Three cables leave the dry hull of a robot fish at its rear wall, and each needs a seat for its gland. The cable is 3.4 mm round. A hollow M7 x 0.75 screw, 5.8 mm long under an 8 mm hexagon head, presses a rubber sleeve onto it; the sleeve is 6.2 mm outside and 3.6 mm long, and must be 3.1 mm long when the screw's head seats. The screw goes in from the water side.

The hull is printed nylon, too soft for this thread, with a boss 11 mm deep behind each place; it can be bored to suit. The three cable axes stand 11 mm apart in a triangle. Expect 0.04 N/mm² of water pressure, pool chemicals, and a gland reopened whenever a servo is changed. The cable's inner end must not chafe. 300 a year.

Because the screw's head is the stop, the depths decide the seal. The M7 x 0.75 thread runs 5.8 mm deep, and a plain 6.25 mm bore goes on for 3.1 mm. When the head seats, the sleeve is exactly that long and has closed on the cable. A 3.6 mm hole behind it backs the rubber and lets the cable through. Its inner mouth is chamfered by 0.8 mm against chafing.

The bush is turned from brass and nickel-plated: it cuts cleanly, and its thread survives reopening. Bore, hole and thread come from one chucking, so they share an axis.

Outside, a 9 mm shank leaves 1 mm of wall round the thread and is bonded into the nylon. The 10.5 mm flange, 2 mm thick, carries the hexagon, 9.2 mm over its corners. With the axes 11 mm apart it could hardly be larger. The bush is 11 mm long in all.

CAD program (build123d, mm):

```python
"""Gland bush: the seat in the hull for one cable's gland. z = 0 is the flange's outer face, and z points out to the water."""

from types import SimpleNamespace as Sizes
from build123d import *

LEAD_HOLE = 3.6
NIPPLE = Sizes(d=7, pitch=0.75, length=5.8, relief=(0.5, 1.2), nose=(6.1, 1.2), flats=8, head=2, mouth=5.2)
PACKING = Sizes(d=6.2, free=3.6, room=3.1, floor=1.2, boss_r=5.5)
AFT = (0, 90, 0)
GLAND = Sizes(x=365, turn=AFT, d=NIPPLE.d, neck=(14, 13), bush=(9, 10.5, 11))
PORT_FLANGE_T = 2
DOWN = (Align.CENTER, Align.CENTER, Align.MAX)
LEAD_IN = 0.3


def stuffing_box(length):
    """From z = 0 down: the nipple's thread, M7 x 0.75, the plain bore of its sleeve, and the lead's hole."""
    core, floor = (NIPPLE.d - NIPPLE.pitch) / 2, -NIPPLE.length - PACKING.room
    profile = [(0, 0), (NIPPLE.d / 2, 0), (NIPPLE.d / 2, -NIPPLE.length), (core, -NIPPLE.length), (core, floor), (LEAD_HOLE / 2, floor), (LEAD_HOLE / 2, -length), (0, -length)]
    return Solid.revolve(Plane.XZ * Face(Wire.make_polygon(profile)), 360, Axis.Z)


shank, flange, length = GLAND.bush
with BuildPart() as bush:
    Cylinder(flange / 2, PORT_FLANGE_T, align=DOWN)
    Cylinder(shank / 2, length, align=DOWN)
    chamfer(bush.edges().sort_by(Axis.Z)[0], LEAD_IN)
    add(stuffing_box(length), mode=Mode.SUBTRACT)
    chamfer(bush.edges().group_by(Axis.Z)[0].sort_by(SortBy.RADIUS)[0], (NIPPLE.mouth - LEAD_HOLE) / 2)

result = bush.part
```
